This frame of a robot's wire feeder holds motor, rolls and guides in line. 1,000 a year.

Datum: the wire above the feed roll's axis; x forward, y toward the motor, z up, in mm. The motor is on the right, looking forward, so these axes are left-handed.
- Motor: face at y = 29, pilot 24 on the roll's axis (z = −20), three M5 screws at (x, z) = (±17, −53) and (0, −76).
- Roll 40 diameter, idler 30 above it.
- Pressure arm: M6 shoulder screw at x = −43, z = 27, seated at y = 18.
- Latch: M5 shoulder screw at x = 33, z = 15, seated at y = 14.
- Outlet on the wire's line: sleeve of 20 diameter, flange at x = 63, to be clamped and released.
- Inlet on the wire's line: guide of 10 diameter, rim at x = −60.
- Gas valve: M4 screws at x = 46, z = −29 and −81.
- Below: plate at z = −109; M6 screws from beneath at (x, y) = (31, 5), (−1, −8), (−1, 18).
- Wire push: 150 N, 300 N at peak.

One piece keeps inlet, roll and outlet in line while the wire pushes back with up to 300 N. I gravity die cast it in A356.

The body is an upright wall, 11 mm thick, with the motor behind. Foot, inlet post, outlet post and latch boss all stand out from its front. Everything draws in one direction with 1.2° of draft, so a die of two halves needs no slides. Back, foot and the outlet's end at x = 63 are milled, and all bores refer to them.

The outlet post has a 20 mm bore and a 4 mm slit, which one M5 screw pinches, so the sleeve comes out without marks. The inlet post holds its guide in a 10 mm bore, 32 mm long, with an M5 set screw.

The wall's 11 mm give the arm's M6 pivot and the valve's M4 screws full threads. The latch boss makes 15 mm for its M5. The foot is 45 mm deep, so its three M6 screws spread sideways as well as lengthwise.

The part in CadQuery (millimetres):

```python
"""Feeder body. The brief's datum lies at (-55, -20, 445) here, and x points backward."""

import cadquery as cq

DRAFT = 1.2
STOCK = 3
WIRE_Y = -20
WIRE_Z = 445
BRACKET_Y = -15
SHELF = 330
FEEDER_FRONT, FEEDER_REAR, FEEDER_FOOT, FEEDER_TOP = -118, 6, SHELF + 6, 484
FEEDER_BACK, FEEDER_FLOOR, FEEDER_FACE = 9, -2, -36
ROLL_X = -55
ROLL_D = 40
KNOB_X = -88
PIVOT_AT = (-12, 472)
ROLL_Z = WIRE_Z - ROLL_D / 2
LEAD_IN = 0.4


def rounded(corners):
    """A sketch from corners (a, b, radius)."""
    points = [(a, b) for a, b, _ in corners]
    sketch = cq.Sketch().polygon([*points, points[0]])
    for a, b, radius in corners:
        sketch = sketch.reset().vertices(cq.selectors.NearestToPointSelector((a, b, 0))).fillet(radius)
    return sketch.reset()


def oblong(a0, a1, b0, b1, radius):
    return rounded([(a0, b0, radius), (a1, b0, radius), (a1, b1, radius), (a0, b1, radius)])


def drafted(sketch, face, edge=0):
    """A sketch drawn from the parting plane to y = face with draft; its far edge is rounded."""
    parting = FEEDER_BACK + 2
    slab = cq.Workplane("XZ", origin=(0, parting, 0)).placeSketch(sketch).extrude(parting - face, taper=DRAFT)
    return slab.faces("<Y").edges().fillet(edge) if edge else slab


FEEDER_SCREWS = [(-86, BRACKET_Y), (-54, BRACKET_Y - 13), (-54, BRACKET_Y + 13)]
VALVE_AT = (-101, 390)
POST_LOW, POST_TOP, POST_REAR, POST_FACE, POST_BORE, SLIT, SLIT_DEPTH = 429, 459, -97, -43, 20, 4, 14
FEEDER_WALL, LATCH_AT = FEEDER_BACK - FEEDER_FLOOR, (KNOB_X, FEEDER_FLOOR - 4, 460)
FEED_MOTOR_SCREWS = [(-72, 392), (-38, 392), (-55, 369)]
PINCH_AT = ((FEEDER_FRONT + POST_REAR) / 2, POST_FACE + 7)


def feeder_casting():
    front, low = FEEDER_FRONT - STOCK, FEEDER_FOOT - STOCK
    plate = rounded([
        (front, low, 4),
        (FEEDER_REAR, low, 4),
        (FEEDER_REAR, FEEDER_TOP, 14),
        (-40, FEEDER_TOP, 20),
        (-75, LATCH_AT[2] + 8, 20),
        (POST_REAR - 3, LATCH_AT[2] + 8, 6),
        (front, POST_TOP + 1, 6),
    ])
    foot = oblong(front + 0.5, FEEDER_REAR - 0.5, low + 0.5, FEEDER_FOOT + 22, 5)
    outlet_post = oblong(front + 0.5, POST_REAR, POST_LOW, POST_TOP + 0.9, 4)
    latch_boss = oblong(POST_REAR - 4, KNOB_X + 7, LATCH_AT[2] - 7, LATCH_AT[2] + 7, 5)
    inlet_post = oblong(-28, FEEDER_REAR - 0.5, 434, 455, 6)
    return (
        drafted(plate, FEEDER_FLOOR)
        .union(drafted(foot, FEEDER_FACE, 2))
        .union(drafted(outlet_post, POST_FACE, 2))
        .union(drafted(latch_boss, LATCH_AT[1]))
        .union(drafted(inlet_post, FEEDER_FACE, 2))
    )


# machined faces: back, foot and front
feeder = feeder_casting().intersect(
    cq.Workplane("XY", origin=(FEEDER_FRONT, FEEDER_BACK - 60, FEEDER_FOOT)).box(134, 60, 158, centered=False)
)

# shaft and socket, each with a lead-in
feeder = (
    feeder
    .copyWorkplane(cq.Workplane("ZX", origin=(ROLL_X, FEEDER_BACK, ROLL_Z)))
    .cskHole(24, 24 + 2 * LEAD_IN, 90, FEEDER_WALL)
    .copyWorkplane(cq.Workplane("ZY", origin=(FEEDER_FRONT, WIRE_Y, WIRE_Z)))
    .cskHole(POST_BORE, POST_BORE + 2 * LEAD_IN, 90, POST_REAR - FEEDER_FRONT)
)

# holes from the back: motor, pivot, valve and latch; threads at their major diameter
back = cq.Workplane("XZ", origin=(0, FEEDER_BACK, 0))
feeder = (
    feeder
    .copyWorkplane(back).pushPoints(FEED_MOTOR_SCREWS).circle(5.5 / 2).cutBlind(FEEDER_WALL)
    .copyWorkplane(back).pushPoints([PIVOT_AT]).circle(6 / 2).cutBlind(FEEDER_WALL)
    .copyWorkplane(back)
    .pushPoints([(VALVE_AT[0], VALVE_AT[1] - 26), (VALVE_AT[0], VALVE_AT[1] + 26)])
    .circle(4 / 2).cutBlind(FEEDER_WALL)
    .copyWorkplane(back).pushPoints([(KNOB_X, LATCH_AT[2])]).circle(5 / 2).cutBlind(FEEDER_BACK - LATCH_AT[1])
)

# screws in the foot, with the tap drill's hole beyond the threads
foot_plane = cq.Workplane("XY", origin=(0, 0, FEEDER_FOOT))
feeder = (
    feeder
    .copyWorkplane(foot_plane).pushPoints(FEEDER_SCREWS).circle(6 / 2).cutBlind(16)
    .copyWorkplane(foot_plane).pushPoints(FEEDER_SCREWS).circle(5 / 2).cutBlind(18.5)
)

# inlet and its set screw
feeder = (
    feeder
    .copyWorkplane(cq.Workplane("YZ", origin=(FEEDER_REAR, WIRE_Y, WIRE_Z))).circle(10 / 2).cutBlind(-35)
    .copyWorkplane(cq.Workplane("XZ", origin=(-21.5, FEEDER_FACE, WIRE_Z))).circle(5 / 2).cutBlind(-15)
)

# clamp slit, pinch screw and pinch thread
feeder = (
    feeder
    .copyWorkplane(cq.Workplane("XZ", origin=(PINCH_AT[0], POST_FACE, WIRE_Z))).rect(33, SLIT).cutBlind(-SLIT_DEPTH)
    .copyWorkplane(cq.Workplane("XY", origin=(*PINCH_AT, POST_TOP))).circle(5.5 / 2).cutBlind(-(POST_TOP - WIRE_Z - 1))
    .copyWorkplane(cq.Workplane("XY", origin=(*PINCH_AT, WIRE_Z - SLIT / 2))).circle(5 / 2).cutBlind(-14)
)

result = feeder
```
